On top of our water blaster's head, in front, we want a bright fin that reads as a gun sight. It does no work, but it will be the highest point when the toy falls over, and kids will pull at it.

Measure up from the head's deck, and forward along it from square above the point where the jet's line crosses the head's turning axis. The head is tilted 20 degrees, so the axis itself meets the deck 20 mm ahead of that zero. The deck is 1.8 mm thick and splits along the middle, where it has a slot 4.2 mm wide from 38.9 to 57.1 mm forward. A round mock tank lies on the deck, also in two halves; its nose is at 65 mm, and it is about 19 mm high at 45 mm and 25 at 29. The halves close on the fin from both sides. It must not come loose or rattle, and must keep its colour in the sun. Volume is 100,000 a year.

Since deck and tank both close from the sides, the fin can be trapped between them without screws or glue.

Its foot passes down through the deck's slot and widens below into a bar 24 mm long, 5.8 more than the slot. Pulling upward draws that bar against the deck's underside, and the tank halves hold the fin on both flanks. It is 4 mm thick, which leaves 0.1 mm a side in the deck. Up and down it has 0.25 mm of play, so with plain flanks it could rattle. The foot therefore has two upright crush ribs on each flank, 0.2 mm high, where it passes through the slot: the deck's halves crush them by 0.1 mm as they close, and that grip also keeps the fin from moving up and down.

The blade rises to 34 mm above the deck, so about 15 mm shows over the tank. Its edges are rounded by 0.6 mm for hands. At the front, ahead of the tank's nose, it widens to 8 mm and looks like a sight post.

It is moulded in ASA, coloured through, for the sun, and parted at its middle. Where the tank hides it, both sides are cored to leave 1.6 mm, which saves plastic. The blade in view stays 4 mm thick and the post is a solid 8 by 3.5 mm, so both can still show sink marks; a thick gate in the blade's underside, just ahead of the foot and trimmed flush, and a long holding pressure keep them slight. A gate in the foot would feed them only through the cored web and necks 2.9 mm high, which freeze first.

The model, in build123d:

```python
"""Sight fin. x runs rearward and y up from where the jet's line crosses the turning axis, so the deck's top is at y = 56; z = 0 is the head's middle."""

from build123d import *

WALL = 1.8
DRAFT, CORE_DRAFT = 1, 0.6
PLAY = 0.1  # a side, between mouldings that slip together
DECK = 56
FIN = ((-70, DECK + PLAY), (-70, 67, 2), (-66, 70), (-69, 89, 3), (-44, 90, 4), (-29, 80), (-34, DECK + PLAY))
FIN_HALF, FIN_FOOT = 2, (-57, -39)


def outline(*corners):
    """A sketch through corners (x, y); a third number rounds that corner."""
    points = [corner[:2] for corner in corners]
    clockwise = sum((x1 - x0) * (y1 + y0) for (x0, y0), (x1, y1) in zip(points, points[1:] + points[:1])) > 0
    face = Face(Wire.make_polygon(points[::-1] if clockwise else points))
    for x, y, *radius in corners:
        if radius and radius[0]:
            face = face.fillet_2d(radius[0], [face.vertices().sort_by_distance((x, y, 0))[0]])
    return face


def oblong(x0, x1, y0, y1, radius=0):
    return outline((x0, y0, radius), (x1, y0, radius), (x1, y1, radius), (x0, y1, radius))


def faces_of(sketch):
    return [face for item in (sketch if isinstance(sketch, (list, tuple)) else [sketch]) for face in item.faces()]


def drafted(face, z0, z1, draft=DRAFT, edge=0):
    """A prism that has the sketch's size at z0 and narrows toward z1, where edge rounds it."""
    way = Vector(0, 0, 1 if z1 > z0 else -1)
    solid = Solid.extrude(Pos(0, 0, z0) * face, (0, 0, z1 - z0))
    if draft:
        solid = solid.draft([f for f in solid.faces() if abs(f.normal_at().Z) < 0.5], Plane((0, 0, z0), z_dir=way), draft)
    return solid.fillet(edge, solid.faces().sort_by(Axis((0, 0, 0), way))[-1].edges()) if edge > 0.2 else solid


def pad(sketch, z0, z1, draft=DRAFT, edge=0, within=None):
    solids = [drafted(face, z0, z1, draft, edge) for face in faces_of(sketch)]
    add([part for solid in solids for part in (solid & within).solids()] if within else solids)


def pad_both(sketch, half, draft=CORE_DRAFT, edge=0, within=None):
    for side in (1, -1):
        pad(sketch, 0, side * half, draft, edge, within)


def recess(sketch, z0, z1, draft=0):
    """A shallow cut in a face that is already drawn the same way."""
    add([drafted(face, z0, z1, draft) for face in faces_of(sketch)], mode=Mode.SUBTRACT)


x0, x1 = FIN_FOOT
under = DECK - WALL - 0.15
with BuildPart() as fin:
    pad_both(outline(*FIN), FIN_HALF, 0, 0.6)
    pad_both(oblong(x0, x1, under - 1, DECK + 2) + oblong(x0 - 3, x1 + 3, under - 2.2, under), FIN_HALF, 0)
    # Crush ribs in the deck's slot: half their height takes up the play, and the deck's halves crush the rest. They end below the tank
    pad_both([oblong(x - 0.2, x + 0.2, under, DECK - 0.2) for x in (x0 + 4, x1 - 4)], FIN_HALF + 2 * PLAY)
    pad_both(oblong(FIN[0][0] - 0.5, FIN[0][0] + 3, DECK + 0.3, FIN[1][1] + 2, 1.2), 4, edge=0.8)
    for s in (1, -1):  # cored out where the tank hides it
        recess(outline((-60, DECK + 3), (-58, DECK + 11), (-38, DECK + 15), (-38, DECK + 3)), s * FIN_HALF, s * 0.8)

result = fin.part
```
